A robot arm's shoulder turns between two fixed cheeks. This part is the turning link's root, with the drive inside it.

1. Positions are from the joint's middle plane, right positive. The cheeks' inner faces are at ±55. The fork leaves a radius of 87.
2. A fixed reducer, 157 mm across with an O-ring, enters from the right. Its output face is at −9, with a 60 mm boss, eight M8 threads on a 100 mm circle, and two radial slots on that circle for 6 mm dowels, 7 deep.
3. Output torque is 810 N m, 1,140 at the peak.
4. A lid, 161 mm across and 5 thick, closes the left end with six M4 screws on a 151 mm circle.
5. Three cables of 8 to 9 mm leave toward the arm at −25.
6. The arm is welded to the outside.
7. It is splashed. We need 6 a year.

The drive, boss and lid all share the joint's axis, so the hub is turned. It is 6061-T6, which welds to an aluminium arm. At 168 mm across and 108 mm long it clears the fork by 3 mm and each cheek by 1 mm.

The right pocket is 158.2 mm across and 63 mm deep. Its wall seals on the reducer's O-ring. A 10 mm web seats on the output, with a 60 mm bore that centres it.

Two dowels carry the torque. At the peak each takes 1,140 / 0.1 = 11.4 kN. Over 9 mm of web that is 11,400 / (6 × 9) = 211 MPa of bearing pressure, which 6061-T6 withstands. Their holes are held to 0.05 mm of position, so they meet the slots. Welding can pull the hub by more than that, so the pocket, the web's face, its bore, these holes and the lid's recess are finished after the arm is welded on. Eight M8 screws only clamp.

Left of the web, a 141 mm room lets the cables turn, and they leave by a 26 mm hole. It stays 3 mm clear of the reducer's pocket.

The part in build123d (millimetres):

```python
"""Shoulder hub."""

import math
from types import SimpleNamespace as Sizes
from build123d import *

CLEAR = {3: 3.4, 4: 4.5, 5: 5.5, 6: 6.6, 8: 9, 10: 11}  # clearance holes
PITCH = {3: 0.5, 4: 0.7, 5: 0.8, 6: 1, 8: 1.25, 10: 1.5}  # coarse threads
LEAD_IN = 0.5  # chamfer on bores, spigots and shaft ends
DOWEL = 6
DOWN = (Align.CENTER, Align.CENTER, Align.MAX)
X = Vector(1, 0, 0)
Z = Vector(0, 0, 1)


def polar(radius, angle, centre=(0, 0)):
    return centre[0] + radius * math.cos(math.radians(angle)), centre[1] + radius * math.sin(math.radians(angle))


def ring(diameter, count, start=0, centre=(0, 0)):
    return [polar(diameter / 2, start + 360 * k / count, centre) for k in range(count)]


def grid(xs, ys):
    return [(x, y) for x in xs for y in ys]


def both(size, middle=0):
    return middle - size, middle + size


def bearing_to(a, b):
    return math.degrees(math.atan2(b[1] - a[1], b[0] - a[0]))


def above(points, z):
    """Places of holes or screws that enter a face at z from above."""
    return [Pos(x, y, z) for x, y in points]


def below(points, z):
    """Places of holes or screws that enter a face at z from below."""
    return [Pos(x, y, z) * Rot(180, 0, 0) for x, y in points]


def facing(way, *points):
    """Places of holes or screws that enter a face whose normal is way."""
    return [Location(Plane(point, z_dir=way)) for point in points]


def drill(places, diameter, depth):
    with Locations(*places):
        Cylinder(diameter / 2, depth, align=DOWN, mode=Mode.SUBTRACT)


def tap(places, thread, reach):
    """Blind tapped holes for screws that go in by reach."""
    drill(places, thread, math.ceil(reach + 3.5 * PITCH[thread]))


def seat(places, diameter, depth, lead=LEAD_IN):
    """A bore with its lead-in."""
    drill(places, diameter, depth)
    with Locations(*places):
        Cone(diameter / 2, diameter / 2 + lead, lead, align=DOWN, mode=Mode.SUBTRACT)


def layer(sketch, low, high, mode=Mode.ADD):
    """Extrudes a sketch from z = low to z = high."""
    extrude(Pos(0, 0, low) * sketch, high - low, dir=Z, mode=mode)


def rectangle(x, y, radius=0):
    with BuildSketch() as sketch:
        with Locations((sum(x) / 2, sum(y) / 2)):
            Rectangle(abs(x[1] - x[0]), abs(y[1] - y[0]))
        if radius:
            fillet(sketch.vertices(), radius)
    return sketch.sketch


def tangents(circles):
    """For circles (x, y, r) in anticlockwise order: the direction of the outward normal on each run between two."""
    return [bearing_to(a, b) - math.degrees(math.acos((a[2] - b[2]) / math.dist(a[:2], b[:2]))) for a, b in zip(circles, [*circles[1:], circles[0]])]


def wrapped(circles, grow=0):
    """The outline of a band drawn round circles (x, y, r) in anticlockwise order."""
    normals = tangents(circles)
    with BuildSketch() as sketch:
        with BuildLine():
            for k, circle in enumerate(circles):
                after, turn = circles[(k + 1) % len(circles)], (normals[k] - normals[k - 1]) % 360
                CenterArc(circle[:2], circle[2] + grow, normals[k - 1], turn)
                Line(polar(circle[2] + grow, normals[k], circle), polar(after[2] + grow, normals[k], after))
        make_face()
    return sketch.sketch


def eased(sketch, radius):
    """The sketch with all its sharp corners rounded."""
    def sharp(vertex):
        ways = [edge % end for edge in rounded.edges() for end in (0, 1) if (edge @ end - Vector(vertex)).length < 0.001]
        return ways[0].cross(ways[1]).length > 0.02

    with BuildSketch() as rounded:
        add(sketch)
        fillet([vertex for vertex in rounded.vertices() if sharp(vertex)], radius)
    return rounded.sketch


def discs(*circles):
    with BuildSketch() as sketch:
        for x, y, radius in circles:
            with Locations((x, y)):
                Circle(radius)
    return sketch.sketch


def turned(outside, inside=(), edge=LEAD_IN, mode=Mode.ADD):
    """Revolves steps (diameter, from z, to z), each list rising along z; outward corners get a chamfer."""
    bore = [(d / 2, z) for d, *ends in inside for z in ends] or [(0, outside[0][1]), (0, outside[-1][2])]
    points = [(d / 2, z) for d, *ends in outside for z in ends] + bore[::-1]
    corners = []
    for before, point, after in zip([points[-1], *points], points, [*points[1:], points[0]]):
        into, out = Vector(point) - Vector(before), Vector(after) - Vector(point)
        size = min(edge, into.length / 2.5, out.length / 2.5)
        if point[0] > 0 and into.cross(out).Z > 0 and size >= 0.3:
            corners += [Vector(point) - into.normalized() * size, Vector(point) + out.normalized() * size]
        else:
            corners.append(Vector(point))
    with BuildSketch(Plane.XZ) as section:
        Polygon(*corners, align=None)
    revolve(section.sketch, Axis.Z, mode=mode)


def band_length(circles):
    normals = tangents(circles)
    pairs = zip(circles, [*circles[1:], circles[0]], normals, [*normals[1:], normals[0]])
    return sum(math.dist(polar(a[2], n, a), polar(b[2], n, b)) + math.radians((m - n) % 360) * b[2] for a, b, n, m in pairs)


def solve(gap, low, high):
    """Where a rising function passes zero."""
    for _ in range(40):
        low, high = (low, (low + high) / 2) if gap((low + high) / 2) > 0 else ((low + high) / 2, high)
    return low


UPPER_ARM = 610
LID_T = 5
LID_LAP = 10
DRUM_GAP = 1.2
TOOTH_PITCH = 5
MOTOR_TEETH = 20
REDUCER_45 = Sizes(name="45", d=157, cup=42, wall=11, pilot=70, screw=8, rear=ring(120, 8, 22.5), output=124, out=ring(100, 8, 22.5), pins=ring(100, 2, 90), boss=60, shaft=48, bore=32, hub=ring(40, 3), web=10, bolt=20)
REDUCER_40 = Sizes(name="40", d=135, cup=38, wall=10, pilot=56, screw=6, rear=ring(92, 8, 22.5), output=100, out=ring(80, 8, 22.5), pins=ring(80, 2), boss=50, shaft=36, bore=22, hub=ring(29, 3), web=10, bolt=18)
REDUCER_25 = Sizes(name="25", d=85, cup=27, wall=8, pilot=36, screw=5, rear=ring(52, 6), output=66, out=ring(46, 6), pins=ring(46, 2, 90), boss=34, shaft=26, bore=14, hub=ring(20, 3), web=8, bolt=14)
for reducer in (REDUCER_45, REDUCER_40, REDUCER_25):
    reducer.length, reducer.thread = reducer.cup + 2 * reducer.wall, reducer.wall - 0.5
MOTOR_84 = Sizes(name="Shoulder motor", d=84, length=74, cap=44, screw=5, screws=ring(60, 4, 45))
MOTOR_76, SLEW_MOTOR = (Sizes(name=name, d=76, length=64, cap=36, screw=5, screws=ring(60, 4)) for name in ("Elbow motor", "Slew motor"))
MOTOR_56 = Sizes(name="Wrist motor", d=56, length=50, cap=22, screw=3, screws=[polar(25, angle) for angle in (60, 120, 240, 300)])


def pulley_radius(teeth):
    return teeth * TOOTH_PITCH / (2 * math.pi)


def belt_stage(teeth, belt_teeth, angle):
    """Where the motor stands, for a belt of so many teeth."""
    return polar(solve(lambda c: band_length([(0, 0, pulley_radius(teeth)), (c, 0, pulley_radius(MOTOR_TEETH))]) - belt_teeth * TOOTH_PITCH, 60, 300), angle)


SHOULDER = Sizes(name="Shoulder", block="Turret block", reducer=REDUCER_45, motor=MOTOR_84, teeth=50, belt=90, at=belt_stage(50, 90, 237.5), half=55, bearing="61808", edge=5, screw=8, cover_screw=4, way=17)
SHOULDER.cheek = [(0, 0, 86), (-113, -131, 30), (-18, -131, 30)]
SHOULDER.cover = [(x, y, r - 10) for x, y, r in SHOULDER.cheek]
SHOULDER.screws = [(-116, -145), (-18, -145), (-18, -104), (-105, -73)]
SHOULDER.pins, SHOULDER.pin = [(-18, -124.5), (-87, -61)], (10, 24)  # dowels pass the torque from cheek to block, and line up both cheeks
SHOULDER.cover_screws = [polar(66, 135), polar(66, 45), polar(66, -45), (-73, -141)]
ELBOW = Sizes(name="Elbow", block="Elbow block", reducer=REDUCER_40, motor=MOTOR_76, teeth=40, belt=110, at=belt_stage(40, 110, 180), half=51, bearing="61808", edge=5, screw=8, cover_screw=4, way=14)
ELBOW.cheek = [(0, 0, 71), (*ELBOW.at, 63)]
ELBOW.cover = [(0, 0, 58), (*ELBOW.at, 58)]
ELBOW.screws = grid(both(34, ELBOW.at[0]), both(35))
ELBOW.pins, ELBOW.pin = grid([ELBOW.at[0]], both(48)), (8, 24)
ELBOW.cover_screws = grid((-50, -140), both(48)) + [(48, 0), (ELBOW.at[0] - 48, 0)]
WRIST = Sizes(name="Wrist", block="Wrist block", reducer=REDUCER_25, motor=MOTOR_56, teeth=30, belt=82, at=belt_stage(30, 82, 180), half=40, bearing="6805", edge=3, screw=5, cover_screw=3, way=12)
WRIST.cheek = [(*WRIST.at, 43), (17, -17, 26), (17, 17, 26)]
WRIST.cover = [(x, y, r - 7) for x, y, r in WRIST.cheek]
WRIST.screws = grid([-167], both(23)) + grid([-119], both(27))
WRIST.pins, WRIST.pin = grid([WRIST.at[0]], both(34.5)), (5, 16)
WRIST.cover_screws = grid((-42, -102), both(29))
SHOULDER.covers, ELBOW.covers, WRIST.covers = ("Shoulder cover right", "Shoulder cover left"), ("Elbow cover", "Elbow cover left"), ("Wrist cover", "Wrist cover left")
SHOULDER.resolver, ELBOW.resolver, WRIST.resolver, ROLL_RESOLVER = (90, 40), (72, 30), (52, 20), (37, 12)
SHOULDER.rating = (810, 1140, 10)  # rated and peak N m, and degrees a second
ELBOW.rating = (490, 800, 15)
WRIST.rating = (130, 220, 20)
LOOM_WAY = 26
BEAM_X = (98, UPPER_ARM - 254)
BEAM_WAY = 25
ELBOW_WAY = (34, 68)


def drum_radius(reducer):
    return reducer.d / 2 + 5.5


def drum(joint, room, lid_screws):
    """Hollows the link that turns between two cheeks: reducer on the right, cable room and lid on the left."""
    unit, face = joint.reducer, joint.half - 1
    web = joint.half - unit.length
    seat([Pos(0, 0, face)], unit.d + DRUM_GAP, face - web)
    seat([Pos(0, 0, web)], unit.boss, unit.web)
    layer(room(0), -face, web - unit.web, Mode.SUBTRACT)
    layer(room(LID_LAP + 0.2), -face, LID_T - face, Mode.SUBTRACT)
    drill(above(unit.out, web), CLEAR[unit.screw], unit.web)
    drill(above(unit.pins, web), DOWEL, unit.web)
    tap(below(lid_screws, LID_T - face), 4, 7)


def shoulder_room(grow):
    return discs((0, 0, REDUCER_45.d / 2 - 8 + grow))


def elbow_room(grow):
    return wrapped([(0, 0, REDUCER_40.d / 2 - 8), (*ELBOW_WAY, 18)], grow)


def wrist_room(grow):
    with BuildSketch() as room:
        add(discs((0, 0, REDUCER_25.d / 2 - 8 + grow)))
        add(rectangle((-66 - grow, 84 + grow), (-60 - grow, -9 + grow), 10 + grow))
    return eased(room.sketch, 16 - grow)


SHOULDER.room, SHOULDER.lid_screws = shoulder_room, ring(REDUCER_45.d - 6, 6, 30)
ELBOW.room, ELBOW.lid_screws = elbow_room, [polar(REDUCER_40.d / 2 - 3, angle) for angle in (0, 140, 215, 290)] + [polar(23, 20, ELBOW_WAY)]
WRIST.room, WRIST.lid_screws = wrist_room, [(-71, -35), (-20, -65), (55, -65), (55, -4), (0, REDUCER_25.d / 2 - 3)]
SHOULDER_WAY = facing(X, (BEAM_X[0], 0, -BEAM_WAY))

with BuildPart() as hub:
    turned([(2 * drum_radius(REDUCER_45), *both(SHOULDER.half - 1))])
    drum(SHOULDER, SHOULDER.room, SHOULDER.lid_screws)
    drill(SHOULDER_WAY, LOOM_WAY, 36)

result = hub.part
```
